Soft packing seals the stem of a ball valve, and two disc springs keep it loaded as it wears. This part carries the springs' force to the packing. Heights are above the floor of the packing's bore.

- Bore: 21 mm wide, 10 mm deep. It opens into the floor of a well 32 mm wide.
- Stem: 15.94 mm, turns a quarter turn at each changeover.
- Packing: three PTFE rings, which fill the bore to 6 mm.
- Disc springs: 31.5 mm outside, 16.3 mm bore, 3.6 mm high together when pressed. The lower one rests on its inner edge and gives about 1,100 N.
- A nut 6 mm high sits on the springs, and must end below 21.5 mm.
- The packing must be able to settle by 1 mm, with the nut retightened, before the springs touch the well's floor.
- Outdoor air and traces of water, oils or cleaning liquids, up to 120 °C.
- 5,000 a year.

The job is to turn the springs' narrow contact into even pressure on the packing. A plain ring of stainless 304, turned from bar, does that and doesn't rust in the damp well.

It is 5 mm high. On 6 mm of packing its top stands at 11 mm, so 1 mm above the well's floor. The packing can settle that far before the lower spring touches the floor. A 4 mm ring would start flush and leave nothing for wear. With springs and nut the stack ends at 20.6 mm, under the 21.5 allowed.

The outside is 20.9 mm and the bore 16.1. That leaves 0.05 mm a side at the wall and 0.08 at the stem. The wall guides the ring before it can rub on the turning stem, and both gaps are too narrow for the packing to creep through easily.

The pressure in the packing is 1,100 / 147 mm² = 7.5 MPa.

CAD program (build123d, mm):

```python
"""Gland. z = 0 is its underside, which rests on the packing, 6 mm above the floor of the packing's bore."""

from build123d import *

STEM_D = 16
PACKING_D = 21
GLAND_T = 5
PLAY = 0.1


def turned(*corners):
    """A solid of revolution about Z through (diameter, z) or (diameter, z, fillet radius)."""
    with BuildPart() as solid:
        with BuildSketch(Plane.XZ) as section:
            Polygon(*[(d / 2, z) for d, z, *_ in corners], align=None)
            for d, z, r in (c for c in corners if len(c) == 3):
                fillet(section.vertices().sort_by_distance((d / 2, z, 0))[0], r)
        revolve(axis=Axis.Z)
    return solid.part


bore = STEM_D + PLAY
outside = PACKING_D - PLAY
height = GLAND_T
z = 0

result = turned((bore, z), (outside, z), (outside, z + height), (bore, z + height))
```
